Every swivel of a screen arm turns on one of these pins, which takes a bending moment of up to 55 N m and 110 N of weight. Measured from the top face of the lower of the two aluminium arm pieces, the lower piece has a blind 20 mm hole, 24 mm deep, in a 38 mm barrel, and must hold the pin for good; the upper piece turns on a plastic bush of 20.1 mm bore that reaches 33 mm up, and whose 3 mm flange lies between the two pieces. Above the bush a web from 34 to 39 mm has an 8.5 mm hole, and on it lie washers 2.2 mm high and an M8 lock nut 9.2 mm high that keep the joint together; the arm is moved by hand, and 75 pins are needed a year.

The moment has to pass through the pin from one arm piece to the other, so it stays thick right across the joint. At 20 mm the bending stress is 32 × 55,000 ÷ (π × 20³) = 70 MPa, low for 303 stainless. That steel turns cleanly and gives the bush a surface that doesn't rust.

The body is 20.05 mm throughout. In the 20 mm hole this is a press fit over 24 mm; in the bush it leaves 0.05 mm of play. One diameter serves both, so there is only one size to hold. Both ends taper over 1 mm to start the press and the bush. But the hole is blind, and a plain round pin would give the air under it no way out: squeezed some 450 times into the space round the lower taper, it could push back with up to 14 kN, about what the press fit holds. So a flat 0.3 mm deep along the pin's lowest 24 mm lets the air out. It costs the press fit 8% of its grip, and ends level with the hole's mouth, so that the bush still turns on a full round.

The body stops at 33 mm, 1 mm below the web. The nut therefore presses on the web and never on the pin's shoulder, and it can take up wear. The M8 stud goes on to 52 mm, 1.6 mm past the nut, so its locking ring is fully engaged.

The part in build123d (millimetres):

```python
"""Swivel pin."""

from functools import cache
from build123d import *

PIN_D, PIN_PRESS, PIN_SOCKET, PIN_TOP, STUD_TOP = 20, 0.05, 24, 33, 52
VENT_FLAT = 0.3


def turned(outline, mode=Mode.ADD):
    """Revolves an outline of (diameter, z) about z."""
    with BuildSketch(Plane.XZ) as half:
        Polygon(*[(d / 2, z) for d, z in outline], align=None)
    revolve(half.sketch, Axis.Z, mode=mode)


@cache
def make_swivel_pin():
    d = PIN_D + PIN_PRESS
    with BuildPart() as pin:
        turned([(0, -PIN_SOCKET), (d - 1, -PIN_SOCKET), (d, 1 - PIN_SOCKET), (d, PIN_TOP - 1), (d - 1, PIN_TOP), (8, PIN_TOP),
                (8, STUD_TOP - 0.9), (6.2, STUD_TOP), (0, STUD_TOP)])
        with Locations((VENT_FLAT - d / 2, 0, -PIN_SOCKET)):  # a flat lets the air out of the blind hole
            Box(d, d, PIN_SOCKET, align=(Align.MAX, Align.CENTER, Align.MIN), mode=Mode.SUBTRACT)
    return pin.part


result = make_swivel_pin()
```
